A satellite receiver with a compass rides on a 5 mm round mast at the drone's nose. Design the foot that guides and clamps this mast on the frame's plate.

Take the plate's top as zero, with the mast upright at x = 0. Two M3 screws come up through the plate at x ±11 mm; the plate has a 6 mm hole for the mast. The mast slides by 66 mm. Pushed home, its lower end is 40 mm under zero; drawn out, 26 mm above. An M3 clamp screw enters from the nose side at height 37 mm and bears on the mast's flat. The receiver's seat comes down to 110 mm.

Mast and receiver weigh about 50 g and see 17 g in a hard landing, so 8 N. It is set by hand outdoors. Yearly need: 200.

The drawn-out mast ends 26 mm above the plate, so the guide starts there. It runs up to 44 mm, which gives 18 mm of full guidance at both ends of travel and puts the clamp screw 7 mm below the top. The guide's bore is 5.1 mm, so the mast slides with 0.1 mm of play until it is clamped. Below it the bore opens to 6 mm, and only the guide needs the close size.

The foot is round about the mast, so it is turned from 6061 bar, then drilled and tapped for three screws. A 14 mm body leaves 4.4 mm of wall, nearly nine turns of thread, for the M3 clamp screw. The flange is 30 mm across and 6 mm thick. It holds the two screws from below and leaves 2.5 mm of metal outside them. For an 8 N load this is ample; the threads set the sizes.

The part in build123d (millimetres):

```python
"""Mast foot."""

from build123d import *

MAST_GUIDE = 18
MAST_CLAMP_D = 3
MAST_CLAMP_IN = 7
FOOT_D, FOOT_L, FOOT_FLANGE_D, FOOT_FLANGE_T, FOOT_BORE, FOOT_WAY_D, FOOT_SCREW_XS = 14, 44, 30, 6, 5.1, 6, (11, -11)


def facing(point, way):
    """A place at the point whose z looks that way."""
    return Location(Plane(origin=point, z_dir=way))


def rounded(*corners):
    """A flat face through corners (x, y, radius)."""
    face = Face(Wire.make_polygon([c[:2] for c in corners]))
    for x, y, radius in corners:
        if radius:
            face = face.fillet_2d(radius, [face.vertices().sort_by_distance((x, y, 0))[0]])
    return face if face.normal_at().Z > 0 else -face


def revolved(profile):
    """A turned body about z, from its profile (radius, height)."""
    with BuildPart() as body:
        with BuildSketch(Plane.XZ):
            add(rounded(*[(r, z, 0) for r, z in profile]))
        revolve(axis=Axis.Z)
    return body.part


r, flange, way, bore, guide = FOOT_D / 2, FOOT_FLANGE_D / 2, FOOT_WAY_D / 2, FOOT_BORE / 2, FOOT_L - MAST_GUIDE
with BuildPart() as foot:
    add(revolved([(way, 0), (flange, 0), (flange, FOOT_FLANGE_T), (r, FOOT_FLANGE_T), (r, FOOT_L - 2), (r - 2, FOOT_L), (bore, FOOT_L), (bore, guide), (way, guide - 0.3)]))
    with Locations(*[(x, 0) for x in FOOT_SCREW_XS]):
        Hole(1.5)
    with Locations(facing((0, r, FOOT_L - MAST_CLAMP_IN), (0, 1, 0))):
        Hole(MAST_CLAMP_D / 2, r)

result = foot.part
```
